To stop or start a closed submarine, a deckhand holds a magnet against its side, over a switch that sits inside the wall. A marker on the hull shall show the spot and keep the magnet centred there.

- Magnet: a cylinder 15 mm in diameter and 20 mm long, held end-on by a gloved hand.
- Hull: painted aluminium, outside radius 140 mm, not to be drilled.
- The switch's tip lies on the same radial line, 118 mm from the hull's axis. It sets at 5 mT, and the field falls quickly with distance: keep the magnet's end within 25 mm of the tip.
- The marker must not disturb the field.
- It is found by touch in the dark, and must not catch ropes.
- Three per vehicle, 36 a year; sea water.

Distance matters most, as each millimetre under the magnet costs field. The pocket's floor lies 142 mm from the hull's axis, so the magnet's end stands 24 mm from the switch's tip, inside the 25 mm allowed. That leaves 1.9 mm of floor over the hull.

The pocket is 16 mm wide for a 15 mm magnet and 1.5 mm deep: enough to feel and to centre by, and easy to find with a glove. Round it the block's top measures 24 × 20 mm with 3 mm corners, and it rises less than 4 mm. That alone does not let ropes pass: upright sides would be 3.5 to 3.9 mm high, and a rope less than 7 mm thick would butt against them and catch. So the sides slope 1 in 2, down to a foot of 34 × 34 mm. They end there in an edge about 1 mm thick, as a feather edge would sinter badly and chip; only cord less than about 2.4 mm thick still butts against it.

PA12 does not affect a magnetic field. Sintering forms the hollow back, 140.1 mm in radius, without a tool; the block is bonded on with 0.1 mm of adhesive, and the hull stays whole.

CAD program (CadQuery, mm):

```python
"""Magnet target. Its pocket holds the magnet over a switch."""

import cadquery as cq


def rounded_rectangle(width, height, radius):
    return cq.Sketch().rect(width, height).vertices().fillet(radius).reset()


BOND = 0.1
HULL_R = 140
SWITCH_MAGNET = (15, 20)
SOLE = HULL_R + BOND

# the sides slope 1 in 2, so that ropes ride over
sides = [
    rounded_rectangle(24 + 2 * spread, 20 + 2 * spread, 3 + spread).moved(
        cq.Location(cq.Vector(0, 0, z))
    )
    for z, spread in ((HULL_R - 1.5, 10), (HULL_R + 3.5, 0))
]
target = cq.Workplane("XY").placeSketch(*sides).loft(ruled=True)

# the foot, with an edge of about 1 mm all round
foot = (
    cq.Workplane("XY")
    .workplane(offset=HULL_R - 2)
    .rect(34, 34)
    .extrude(6)
    .edges("|Z")
    .fillet(8)
)
pocket = (
    cq.Workplane("XY")
    .workplane(offset=HULL_R + 2)
    .circle((SWITCH_MAGNET[0] + 1) / 2)
    .extrude(2)
)
hull = cq.Workplane("YZ").circle(SOLE).extrude(300, both=True)

result = target.intersect(foot).cut(pocket).cut(hull)
```
